A spraying drone weighs its tank on load cells. This bracket carries one cell above a side beam of the airframe.

- Beam: 25.4 mm wide, 50.8 mm high, flanks upright, sloping 13° down toward the front. Two M5 bolts pass through it, one above the other, 17 mm above and below its centreline.
- At the bolts, the centreline lies 43.7 mm below the cell's seat.
- Cell: 25 mm base, M8 x 1.25 stud 7 mm long, centred over the beam's width and 8 mm ahead of the bolts. Its lead leaves down through the stud into the beam.
- One part must serve both the right and the left beam.
- Load: 240 N down on the cell in a hard landing.
- Outdoors, wet with farm chemicals.
- 60,000 a year.

The cell must stand over the beam while the bolts go through its side, so the part is an angle: one leg on the outer flank, one shelf over the top. It is blanked, pierced and bent from 4.76 mm 5052-H32 sheet, which takes the 5 mm inside bend, and then anodised.

The shelf reaches 26 mm, past the far edge of the cell's base. Its thickness gives the M8 stud nearly four threads, and the hollow stud comes out below to let the lead into the beam.

Two tapped holes sit 8 mm either side of the bolt line. Turned round for the other beam, the bracket still offers one in the forward place, so one tool makes both sides.

The load acts 15 mm from the middle of the upright leg: 240 N x 15 mm = 3.6 N m. Across the 44 mm width, less a 6 mm bolt hole, that is about 25 MPa.

The part in OpenSCAD (millimetres):

```openscad
// Load cell bracket.

$fn = 96;

SIDES = [1, -1];
BEAM_X = 170;
BEAM_Y = 38.5;
BEAM_Z = 586.5;
BEAM_SLOPE = 13;
BEAM_W = 25.4;
BOLT_ROW = 17;
CELL_X = 170;
CELL_Y = -22;
CELL_Z = 646;
CELL_STUD = 8;
SADDLE_Y = -30;
SADDLE_T = 4.76;
SADDLE_W = 44;
SADDLE_R = 5;
SADDLE_REACH = 26;
SADDLE_DROP = 72;
eps = 0.01;

function beam_z(y) = BEAM_Z - (y - BEAM_Y) * tan(BEAM_SLOPE);

// Points of the bend at radius r, from angle a to angle b.
function bend(r, a, b, steps = $fn / 4) = [
    for (i = [0 : steps])
        let (t = a + (b - a) * i / steps)
        [SADDLE_R + r * cos(t), -SADDLE_T - SADDLE_R + r * sin(t)]
];

module section() {
    polygon(concat(
        [[-SADDLE_T, -SADDLE_DROP]],
        bend(SADDLE_R + SADDLE_T, 180, 90),
        [[SADDLE_REACH, 0], [SADDLE_REACH, -SADDLE_T]],
        bend(SADDLE_R, 90, 180),
        [[0, -SADDLE_DROP]]
    ));
}

// The cell takes the forward one, on either beam.
module saddle_holes() {
    for (side = SIDES)
        translate([BEAM_X + BEAM_W / 2 - CELL_X, side * (CELL_Y - SADDLE_Y), -SADDLE_T - eps])
            cylinder(d = CELL_STUD, h = SADDLE_T + 2 * eps);
}

module bolt_holes() {
    for (up = SIDES)
        translate([-SADDLE_T - eps, 0, beam_z(SADDLE_Y) + up * BOLT_ROW - CELL_Z])
            rotate([0, 90, 0])
                cylinder(d = 6, h = SADDLE_T + 2 * eps);
}

difference() {
    rotate([90, 0, 0])
        linear_extrude(height = SADDLE_W, center = true)
            section();
    bolt_holes();
    saddle_holes();
}
```
